Stacked 120 mm long, these sheets form the stator core of a six-pole servo motor running at 2,000 rpm; a year's motors need 480,000 at 240 a core. The stack is held only by its fit in an aluminium housing, bore 100 H6, which must resist 37 N m at 110 °C, and it surrounds a rotor 58.8 mm across. Nine coils of 60 turns of 0.95 mm wire, each spanning 60°, lie one side to a slot with 0.25 mm of insulation, and each pole carries about 2.2 mWb.

Nine coils have 18 sides, so the sheet has 18 slots. The field alternates at 100 Hz, for which 0.5 mm M400-50A is thin enough. The volume calls for a progressive die, and bonding varnish on the strip joins the stack without rivets or welds.

The bore is 60 mm, for a 0.6 mm gap. Teeth are parallel, 5.4 mm wide, and average 2.2 / (3 × 5.4 × 0.12) = 1.1 T over a pole. The yoke behind the slots is 6.6 mm and carries half the flux, at 1.4 T. Each slot has about 96 mm² for 43 mm² of copper. Its 2.4 mm mouth lets the wires in but keeps the gap nearly closed.

The outside is 100.16 mm: enough interference to keep its grip after the hot housing has grown about 0.10 mm more than the iron. One outer notch, behind a tooth, lines the sheets up.

The part in build123d (millimetres):

```python
"""Stator lamination."""

import math
from build123d import *

SHEET = 0.5
STATOR_SEAT, STATOR_BORE = 100, 60
STATOR_D = STATOR_SEAT + 0.16  # shrink fit, joined at 180 C
SLOTS, TOOTH, SLOT_MOUTH, SLOT_TOP, SLOT_FLOOR, SLOT_CORNER = 18, 5.4, 2.4, 31, 43.5, 1.5
SLOT_ANGLE = 360 / SLOTS
NOTCH_W, NOTCH_R = 4, 48.7  # keeps the sheets in line for stacking


def slot_half_width(x, inset=0.0):
    """Half the width of the slot on the x axis, between parallel teeth."""
    half = math.radians(SLOT_ANGLE / 2)
    return x * math.tan(half) - (TOOTH / 2 + inset) / math.cos(half)


def slot_outline(top, inset=0.0):
    floor = SLOT_FLOOR - inset
    with BuildSketch() as slot:
        with BuildLine():
            Polyline(*[(x, side * slot_half_width(x, inset)) for x, side in ((top, -1), (floor, -1), (floor, 1), (top, 1))], close=True)
        make_face()
        fillet(slot.vertices().group_by(Axis.X)[-1], SLOT_CORNER - inset)
    return slot.sketch


def stator_notch():
    with BuildSketch() as notch:
        with Locations((0, NOTCH_R)):
            RectangleRounded(NOTCH_W, 2.6, 0.3, align=(Align.CENTER, Align.MIN))
    return notch.sketch


with BuildPart() as lamination:
    with BuildSketch():
        Circle(STATOR_D / 2)
        Circle(STATOR_BORE / 2, mode=Mode.SUBTRACT)
        with PolarLocations(0, SLOTS):
            add(slot_outline(SLOT_TOP), mode=Mode.SUBTRACT)
        with PolarLocations(STATOR_BORE / 2, SLOTS):
            Rectangle(4, SLOT_MOUTH, mode=Mode.SUBTRACT)
        add(stator_notch(), mode=Mode.SUBTRACT)
    extrude(amount=SHEET)

result = lamination.part
```
